- 120 a year, for the wheel drives of a small crawling robot; one design has to serve all four wheels.
- Job: links a motor pinion of 20 teeth to an axle gear of 40 teeth, both module 1 with a 20° pressure angle.
- Datum: the axle's axis; x toward the robot's middle, z up, in mm. The pinion sits at (53, −21) on two wheels and at (80, −21) on the other two.
- It turns with a sintered bush, 6 × 10 × 10, on a pin that may stand wherever the gears need it.
- Along the axis: 13 of room between plate and housing wall. The axle gear's teeth lie 1 to 7 from the plate.
- Obstacles by the nearer pinion: housing bosses of radius 5.5 at (60, 46) and radius 4 at (54, 47). Housing floor at z = −35.
- Load: up to 170 N tangential at a mesh at peak; about 27 rpm; grease.

The far pinion sets the smallest size. Its axis is 82.7 mm from the axle, and (40 + 20 + 2t) / 2 must reach that, so t is at least 53. The near pair sets the largest: with 55 teeth the tips would touch the boss at (60, 46). I take 54.

The gear is 42CrMo4, turned and reamed for its bush, then hobbed. Its teeth are 6 mm wide and lie in line with the axle gear's. At 170 N they bend at about 170 / (6 × 0.4) = 71 MPa, which is low for this steel.

The hub is 16 mm across, with a 3 mm wall round the bush. At 12.6 mm long it has 0.2 mm of play at each end, so plate and wall keep it in place without a clip. Six 13 mm holes lighten the web and leave 2.75 mm of rim under the tooth roots.

The model, in CadQuery:

```python
"""Idler, drawn on its own axis: Z runs along it from the hub's end at the plate toward the housing wall."""

import math
import cadquery as cq

OUTER_X = 74
SIDE_WEB = 3
MODULE, BACKLASH, TOOTH_W = 1, 0.08, 6
IDLER_TEETH = 54
PLATE_X = 51
PLATE_T = 7
COLLAR_W = 1
BUSH_D = 10
IDLER_HUB_D = 16
END_PLAY = 0.2
IDLER_HOLES, IDLER_HOLE_D, IDLER_HOLE_CIRCLE = 6, 13, 33
PLATE_FACE_X = PLATE_X + PLATE_T
GEAR_X = PLATE_FACE_X + COLLAR_W
CASE_FLOOR_X = OUTER_X - SIDE_WEB
CHAMFER = 0.3


def polar(r, angle):
    return r * math.cos(math.radians(angle)), r * math.sin(math.radians(angle))


def tip_d(teeth):
    return MODULE * (teeth + 2)


def tooth_gaps(teeth, z, width):
    """The gaps between involute spur teeth of 20 degrees, the first tooth on +X."""
    pitch, pressure = MODULE * teeth / 2, math.radians(20)
    base, root, tip = pitch * math.cos(pressure), pitch - 1.25 * MODULE, pitch + MODULE

    def involute(angle):
        return math.tan(angle) - angle

    def half(r):
        return math.degrees(
            (math.pi * MODULE / 2 - BACKLASH) / (2 * pitch) + involute(pressure) - involute(math.acos(base / r))
        )

    gaps = cq.Workplane("XY", origin=(0, 0, z)).circle(tip + 1).moveTo(*polar(root, -half(root)))
    for k in range(teeth):
        mid = 360 * k / teeth
        gaps = (
            gaps.threePointArc(polar(pitch, mid - half(pitch)), polar(tip, mid - half(tip)))
            .threePointArc(polar(tip, mid), polar(tip, mid + half(tip)))
            .threePointArc(polar(pitch, mid + half(pitch)), polar(root, mid + half(root)))
            .threePointArc(polar(root, mid + 180 / teeth), polar(root, mid + 360 / teeth - half(root)))
        )
    return gaps.close().extrude(width)


IDLER_X = PLATE_FACE_X + END_PLAY
IDLER_TEETH_AT = GEAR_X - IDLER_X
IDLER_TEETH_END = IDLER_TEETH_AT + TOOTH_W
IDLER_LENGTH = CASE_FLOOR_X - END_PLAY - IDLER_X
BORE_R, HUB_R, TIP_R = BUSH_D / 2, IDLER_HUB_D / 2, tip_d(IDLER_TEETH) / 2

IDLER_PROFILE = [
    (BORE_R, CHAMFER),
    (BORE_R + CHAMFER, 0),
    (HUB_R, 0),
    (HUB_R, IDLER_TEETH_AT),
    (TIP_R - CHAMFER, IDLER_TEETH_AT),
    (TIP_R, IDLER_TEETH_AT + CHAMFER),
    (TIP_R, IDLER_TEETH_END - CHAMFER),
    (TIP_R - CHAMFER, IDLER_TEETH_END),
    (HUB_R, IDLER_TEETH_END),
    (HUB_R, IDLER_LENGTH),
    (BORE_R, IDLER_LENGTH),
]

blank = cq.Workplane("XZ").polyline(IDLER_PROFILE).close().revolve(360, (0, 0), (0, 1))

holes = (
    cq.Workplane("XY")
    .polarArray(IDLER_HOLE_CIRCLE / 2, 0, 360, IDLER_HOLES)
    .circle(IDLER_HOLE_D / 2)
    .extrude(IDLER_LENGTH)
)

result = blank.cut(tooth_gaps(IDLER_TEETH, IDLER_TEETH_AT, TOOTH_W)).cut(holes)
```
